- Job: close the underside of a small toy robot's body, tie its four walls together and catch coins of up to 9 g each.
- Datum: centre of the body; x to the robot's left, y to the rear.
- Side walls, 2.5 mm thick, centred at x = ±28.75. Each has a leg 24 mm wide, centred at y = 9, that continues below the floor. Their lower edges take a 2.3 mm screw at y = −10.5.
- Front wall, 2.5 mm thick, at y = −30.25: two 9 mm tabs at x = ±16.3.
- Rear wall, 2.5 mm thick, at y = 30.25: one 12 mm tab at x = −11.
- A motor hangs through at (2, 17.75). Its can is 20.2 mm in y and 15.1 mm in x; solder tags reach 10.05 mm from its axis toward −x, at up to 6.5 mm either side in y. The floor goes on from below after the motor.
- Indoor use; 20,000 a year.

Everything here is a hole for a neighbour, so a flat plate of laser-cut 2.5 mm plywood does the job. I make it 65 × 68.5 mm, which leaves 2.4 mm of wood outside the side slots.

Slots are 2.7 mm wide for the 2.5 mm walls. The leg slots are 24.2 mm long, since the legs must slide; the tab slots match the tabs' nominal lengths, so that the tabs can grip. Two 2.4 mm holes pass the screws into the side walls.

The motor opening is 21.5 × 21 mm. The can alone would need less in x, but the solder tags must pass too. Its 6 mm corner radius still clears them and leaves 1.0 mm of wood beside the rear wall's slot. That strip is the plate's weakest place, though only the light tab beside it loads it.

CAD program (CadQuery, mm):

```python
"""Floor."""

import cadquery as cq

T = 2.5  # three-ply basswood
SLOT_W = T + 0.2
TAB_L = 9
CLEAR_D = 2.4
SEAM = 0.2
OUT_X = 30
SIDE_X = OUT_X - T / 2
INSIDE_Y = 29
WALL_Y = INSIDE_Y + T / 2
LID_W, LID_L, LID_R = 65, 68.5, 1.5  # roof and floor
MOTOR_W = 22.5
CAM_AXIS = (INSIDE_Y - MOTOR_W / 2, 64.3)
FRONT_FOOT_X = 16.3
WALL_TAB_L = 12
WALL_FOOT_X = -11
LEG_Y = 9
LEG_W = 24
FLOOR_SCREW_Y = -10.5
MOTOR_OPENING = (21.5, 21, 6)
MOTOR_X = 2
SIDES = (1, -1)  # left, right

opening_w, opening_l, opening_r = MOTOR_OPENING
motor_opening = (
    cq.Workplane("XY")
    .box(opening_w, opening_l, T, centered=(True, True, False))
    .edges("|Z")
    .fillet(opening_r)
    .translate((MOTOR_X, CAM_AXIS[0], 0))
)

floor = (
    cq.Workplane("XY")
    .box(LID_W, LID_L, T, centered=(True, True, False))
    .edges("|Z")
    .fillet(LID_R)
    .pushPoints([(s * SIDE_X, LEG_Y) for s in SIDES])
    .rect(SLOT_W, LEG_W + SEAM)
    .cutBlind(T)
    .pushPoints([(s * FRONT_FOOT_X, -WALL_Y) for s in SIDES])
    .rect(TAB_L, SLOT_W)
    .cutBlind(T)
    .pushPoints([(WALL_FOOT_X, WALL_Y)])
    .rect(WALL_TAB_L, SLOT_W)
    .cutBlind(T)
    .pushPoints([(s * SIDE_X, FLOOR_SCREW_Y) for s in SIDES])
    .circle(CLEAR_D / 2)
    .cutBlind(T)
    .cut(motor_opening)
)

result = floor
```
